Two upright posts form the spine of a human-sized serving robot, 100 mm apart. Heights are from the post's lower end; the datum is its own axis.

- Below: a 6 mm steel foot plate. Above: the underside of a steel shoulder beam, 740.5 mm higher. A waist plate joins at 422 mm, with an opening cut to suit the post. All three joints are permanent.
- Behind: plates for circuit boards, each held by M5 screws from the rear at 52, 166 and 594 mm. One plate also spans the beam, so the post's rear face must lie 12.5 mm behind the axis.
- Between the posts, the harness needs 60 mm clear.
- Load: 65 N m of fore-and-aft bending at the foot.
- 400 a year; dry, inside covers.

Bending from front to back governs, and the joints are to be welded, so a standard square steel tube does the job: S235, 25 × 25 mm with 2 mm walls. Its size puts the rear face at the required 12.5 mm, and leaves 75 mm between the posts for the harness.

The tube is sawn square to 740.5 mm, so its ends set the height of the shoulders. The waist plate slides over it.

A 2 mm wall holds only two and a half M5 threads. The three rear holes are therefore 7 mm, for rivet nuts, and pass through the rear wall only. The lowest hole is the weak section: with about 0.99 cm³ of section modulus left, 65 N m gives 66 MPa, well under the steel's 235 MPa.

Powder coating follows after welding.

CAD program (FreeCAD, mm):

```python
"""Post."""

import FreeCAD as App
import Part
from FreeCAD import Vector

SHOULDER_Z = 1019
PLATE = 6
RIVET_HOLE = 7
CHASSIS_Z = 69
CHASSIS_TOP = CHASSIS_Z + PLATE
PILLAR_L = 185
FOOT_Z = CHASSIS_TOP + PILLAR_L
TUBE = 25
TUBE_WALL = 2
TUBE_INSIDE_R = 1
POST_X = 50
POST_L = SHOULDER_Z - TUBE / 2 - FOOT_Z - PLATE
POWER_Z = 375
POWER_SCREW_Z = 57
CONTROL_SCREWS = ((POST_X, 860), (80, SHOULDER_Z))
BACK = Vector(0, 1, 0)


def rounded_bar(size, radius, start, end):
    bar = Part.makeBox(size, size, end - start, Vector(-size / 2, -size / 2, start))
    middle = (start + end) / 2
    uprights = [e for e in bar.Edges if abs(e.CenterOfMass.z - middle) < 0.001]
    return bar.makeFillet(radius, uprights)


def square_tube(size, wall, start, end):
    outside = rounded_bar(size, wall + TUBE_INSIDE_R, start, end)
    inside = rounded_bar(size - 2 * wall, TUBE_INSIDE_R, start, end)
    return outside.cut(inside)


def post_screws():
    """Heights above the post's foot."""
    return [z - FOOT_Z - PLATE for z in (POWER_Z - POWER_SCREW_Z, POWER_Z + POWER_SCREW_Z, CONTROL_SCREWS[0][1])]


post = square_tube(TUBE, TUBE_WALL, 0, POST_L)
holes = [
    Part.makeCylinder(RIVET_HOLE / 2, 3 * TUBE_WALL, Vector(0, TUBE / 2 - 1.5 * TUBE_WALL, z), BACK)
    for z in post_screws()
]
post = post.cut(holes)

result = post
Part.show(result)
```
